- Bracket under the right edge of a desk riser's top. It carries the release lever and the ends of two cable sheaths.
- Datum: the lever pin's axis; x forward, z up. The underside of the MDF top is at z = 17 mm.
- The pin is 5.95 mm across. The lever is 24 mm wide, with a 1.6 mm washer on each side, and swings 20°.
- At rest the lever's tail must meet the bracket at x = −16.5 mm, z = 15.5 mm.
- A steel cable plate, 31 x 12 x 5 mm, stands across the rear. Its front face is at x = −40 mm and its middle at z = −22 mm. The sheaths push it forwards with 80 N.
- The top's edge is 17.5 mm outboard of the lever's centre line.
- One per riser: 20,000 a year.

Two cheeks for the pin and a flat face for the board make a channel, bent from 1.5 mm DC01 in a progressive die. It is 31 mm wide, so the 28 mm inside takes the lever and both washers with 0.8 mm of play.

The web lies against the board. Its underside, at 15.5 mm, is also the lever's rest stop. Two 4.5 mm holes, 30 mm behind the pin and 8 mm ahead of it, take the screws.

The pin holes are 6.3 mm. Behind them each cheek runs down in a leg that tapers to 10 mm wide at z = −31 mm. The cable plate bears on the legs' rear edges, so the sheaths' 80 N presses it against the cheeks and does not pull on its welds. The lower corners have 3 mm radii.

The model, in CadQuery:

```python
"""Lever seat. The sheaths press the cable plate against its cheeks' rear edges."""

import cadquery as cq

LEVER_DROP = 17
LEVER_T = 1.5
PIN_HOLE = 6.3
SEAT_W = 31
SEAT_BACK = 40
SEAT_FRONT = 20
SEAT_SCREWS = (-30, 8)
WIRE_DROP = 22
CABLE_PLATE_H = 12

low = -WIRE_DROP - CABLE_PLATE_H / 2 - 3

# The cheek's outline across the full width, with the bends' outside radius along the web
seat = (
    cq.Workplane("XZ")
    .polyline([
        (-SEAT_BACK, LEVER_DROP),
        (-SEAT_BACK, low),
        (10 - SEAT_BACK, low),
        (-8, -7),
        (8, -7),
        (SEAT_FRONT, 5),
        (SEAT_FRONT, LEVER_DROP),
    ])
    .close()
    .extrude(SEAT_W / 2, both=True)
    .edges("|Y and (not >Z)")
    .fillet(3)
    .faces(">Z")
    .edges("|X")
    .fillet(2 * LEVER_T)
)

# The inside of the channel; the inside radius is one thickness
inside = (
    cq.Workplane("XY")
    .box(3 * SEAT_BACK, SEAT_W - 2 * LEVER_T, 2 * SEAT_W, centered=(True, True, False))
    .faces(">Z")
    .edges("|X")
    .fillet(LEVER_T)
    .translate((0, 0, LEVER_DROP - LEVER_T - 2 * SEAT_W))
)
pin = cq.Workplane("XZ").circle(PIN_HOLE / 2).extrude(SEAT_W, both=True)

result = (
    seat.cut(inside)
    .cut(pin)
    .copyWorkplane(cq.Workplane("XY", origin=(0, 0, LEVER_DROP)))
    .pushPoints([(x, 0) for x in SEAT_SCREWS])
    .circle(4.5 / 2)
    .cutBlind(-LEVER_T)
)
```
